- Two electric leads, 10 and 6 mm thick, run over a pulley on a forklift's lift ram. When they go slack they must not leave their grooves.
- Datum: the pulley's axis and the truck's centre plane.
- Pulley: 59 mm radius, from 119 to 147 mm left of the centre plane, with both grooves between 121 and 145.
- The only support nearby is the end of a steel arm, 121 left of the centre plane. The arm is 4 thick and 35 wide, with its top 76 above the axis.
- The pulley turns freely; the leads may press up with a few newtons.
- 200 a year.

A lead cannot leave if the gap over the rim is smaller than the lead. A plain block over the top of the pulley does that without moving parts.

It is a 35 x 15 mm S355 bar, sawn 30 mm long and welded to the arm's end. With its top flush with the arm, its underside lies 61 mm above the axis, so the gap is 2 mm in the middle. The rim falls away beneath it, and at the block's edges the gap grows to 4.7 mm, still less than the thinner lead.

The block covers 121 to 151 mm from the centre plane, past both grooves. Steel suits the weld, and the leads touch it only when slack.

The model, in OpenSCAD:

```openscad
// Cable keeper, drawn standing on its welded end.
//
// The origin is the middle of that end, 121 left of the truck's centre plane and 68.5 above the pulley's axis.
// z points left, away from the centre plane; x runs along the arm's width, and y is upright.

$fn = 96;

STRAP_W = 35;
GUIDE_W = 28;
width = STRAP_W;
height = 15;
length = GUIDE_W + 2;

translate([-width / 2, -height / 2, 0])
    cube([width, height, length]);
```
